Needed: the tinted left lens for fashion sunglasses, 100,000 a year. It snaps from the front into a closed plastic rim and stays there by its edge alone.

Datum: crown of the frame's face on its centre line; x to the wearer's left, y rearward, z up, in mm. Radii are about (0,130,0).

- Rim outline, smooth through x,z: (44,14) (60.5,10) (63.5,6.5) (65.5,-6) (65,-11.5) (58.5,-30) (54.5,-34) (40.5,-39) (22.5,-34) (18,-29.5) (11.5,-15) (10.5,-4.5) (13,2.5) (16.5,6.5) (25.5,11), taken at radius 127.
- Groove: front lip on the outline at radius 129; root 0.6 outside it at 128.1; rear lip 0.2 inside it at 127. Flanks at 110°, 185 round the root.
- The rim may stretch 2% in fitting and 0.3% for good.
- Stay between radii 130 and 126.
- Filter category 3, ultraviolet blocked to 400 nm, power within 0.1 dioptre.
- At most 7 g; must survive pocket scratches and 80 °C.

Glass would weigh about 12 g at this size, so the lens is polycarbonate, dyed brown with an ultraviolet absorber: about 2,600 mm² × 1.8 mm × 1.2 g/cm³ is 5.6 g. A hard coat covers its soft faces.

The faces are concentric, at radii of 129 and 127.2 mm. That keeps the thickness even for moulding and leaves about −0.04 dioptre.

The edge is a 110° V like the groove, and takes up the whole 1.8 mm. Its ridge stands 0.65 mm outside the outline, 0.05 more than the groove's root. That adds 0.3 mm to 185, a lasting stretch of 0.17%, so the lens cannot rattle.

It is injection moulded straight to its outline, which saves edging. The tool parts on the ridge, and the V's flanks serve as draft. At the nose side the ridge is clipped by 0.7 mm to a flat for the gate. The flat stays just behind the lips, about 0.6 mm short of the groove's root. The groove narrows toward that root, so a gate 1 mm thick and 4 mm wide has only about 0.15 mm of room at its corners: its stub must be trimmed to 0.1 mm or less.

The part in CadQuery (millimetres):

```python
"""Left lens."""

import math
import cadquery as cq

OPENING = [(44, 14), (60.5, 10), (63.5, 6.5), (65.5, -6), (65, -11.5), (58.5, -30), (54.5, -34), (40.5, -39),
           (22.5, -34), (18, -29.5), (11.5, -15), (10.5, -4.5), (13, 2.5), (16.5, 6.5), (25.5, 11)]
CURVE = 130
LENS_SET, LENS_THICK = 1, 1.8  # depth under the face, and thickness
GROOVE, BEVEL, REAR_LIP = 0.6, 110, 0.2  # V groove, square to the lens all round; its rear lip is the taller
LENS_OVER = 0.05  # 0.3 on the circumference keeps the rim taut
GATE_FLAT = 0.7  # the ridge is clipped by the nose, behind the lips, so that the gate's stub has room in the groove
FLANK = math.tan(math.radians(BEVEL / 2))
RIDGE = LENS_SET + LENS_THICK / 2
REAR_LIP_AT = RIDGE + (GROOVE + REAR_LIP) * FLANK
CENTRE = cq.Vector(0, CURVE, 0)


def on_curve(x, z, depth):
    """The point that lies so deep under the face."""
    return cq.Vector(x, CURVE - math.sqrt((CURVE - depth) ** 2 - x * x - z * z), z)


def lens_ring(by, depth):
    """Points of the lens outline, moved outward along the lens's own surface, at a depth under the face."""
    points = [cq.Vector(x, z, 0) for x, z in OPENING + OPENING[:1]]
    curve = cq.Edge.makeSpline(points, tangents=[cq.Vector(1, 0, 0), cq.Vector(1, 0, 0)], scale=False)
    rays = [on_curve(p.x, p.y, REAR_LIP_AT) - CENTRE for p in curve.positions([k / 32 for k in range(32)])]
    outward = [ray.cross(after - before).normalized() for before, ray, after in zip(rays[-1:] + rays, rays, rays[1:] + rays)]
    return [CENTRE + (ray + way * by).normalized() * (CURVE - depth) for ray, way in zip(rays, outward)]


def lens_loft(rows):
    """A solid through rings of the lens outline, which opens with draft to front and back; a row is (offset, depth)."""
    front, back = ([cq.Vector(p.x, y, p.z) for p in lens_ring(by + 0.7, depth)]
                   for (by, depth), y in ((rows[0], -25), (rows[-1], 40)))
    rings = [front, *[lens_ring(*row) for row in rows], back]
    wires = [cq.Wire.assembleEdges([cq.Edge.makeSpline(r, periodic=True, parameters=list(range(33)))]) for r in rings]
    return cq.Workplane(obj=cq.Solid.makeLoft(wires, True))


def make_lens_left():
    ridge = GROOVE + LENS_OVER
    centre = cq.Workplane("XY", origin=CENTRE.toTuple())
    lens = (
        lens_loft([(ridge - LENS_THICK / FLANK, RIDGE - LENS_THICK), (ridge, RIDGE), (ridge - LENS_THICK / FLANK, RIDGE + LENS_THICK)])
        .intersect(centre.sphere(CURVE - LENS_SET))
        .cut(centre.sphere(CURVE - LENS_SET - LENS_THICK))
    )
    flat = lens.val().BoundingBox().xmin + GATE_FLAT
    return lens.intersect(cq.Workplane("YZ", origin=(flat, 0, 0)).rect(200, 200).extrude(100))


result = make_lens_left()
```
